A wheeled instrument stand has two upright columns joined near the floor by a crossbar, and this piece stops each column from swaying toward the other. It runs from a clamp on the column to a clamp on the crossbar. With the crossbar clamp's bolt as datum, the column clamp's bolt is 289 mm outward and 307 mm up. Both clamps offer a pair of flat ears 4 mm apart, drawn together by an M6 bolt. A push on the keyboard loads the piece with about 170 N, in either direction. 800 a year are needed, for classroom use.

The bolts are √(289² + 307²) = 421.6 mm apart, and the piece must take push as well as pull, so buckling settles the section.

A flat steel strip of 18 × 3 mm has a least second moment of 40.5 mm⁴. With hinged ends it buckles at π² × 205,000 × 40.5/421.6² = 460 N, 2.7 times the load. A 2 mm strip would buckle at 137 N and fail.

Three millimetres also goes between ears 4 mm apart, and the bolt closes the rest. The ends are full rounds about holes of 6.6 mm, so the strip can take its angle without a corner standing out. It is laser-cut from S235 in one flat outline with no bends. The holes are plain clearance holes, so the powder coat needs no masking.

The model, in CadQuery:

```python
"""Brace, lying flat along X, with its origin midway between the two bolt holes.
The clamps' places below count from the stand's middle and the floor."""

from math import dist
import cadquery as cq

COLUMN_X = 530
PLATE = 3  # the strip's thickness
M6_HOLE = 6.6
CROSSBAR_Z = 148
BAND_W = 18
COLLAR_Z = 486
COLLAR_EAR = 41
CLIP_X = 200
CLIP_EAR = 31
BRACE_TOP, BRACE_FOOT = (COLUMN_X - COLLAR_EAR, COLLAR_Z), (CLIP_X, CROSSBAR_Z + CLIP_EAR)

span = dist(BRACE_TOP, BRACE_FOOT)
brace = (
    cq.Workplane("XY")
    .slot2D(span + BAND_W, BAND_W)
    .pushPoints([(-span / 2, 0), (span / 2, 0)])
    .circle(M6_HOLE / 2)
    .extrude(PLATE / 2, both=True)
)

result = brace
```
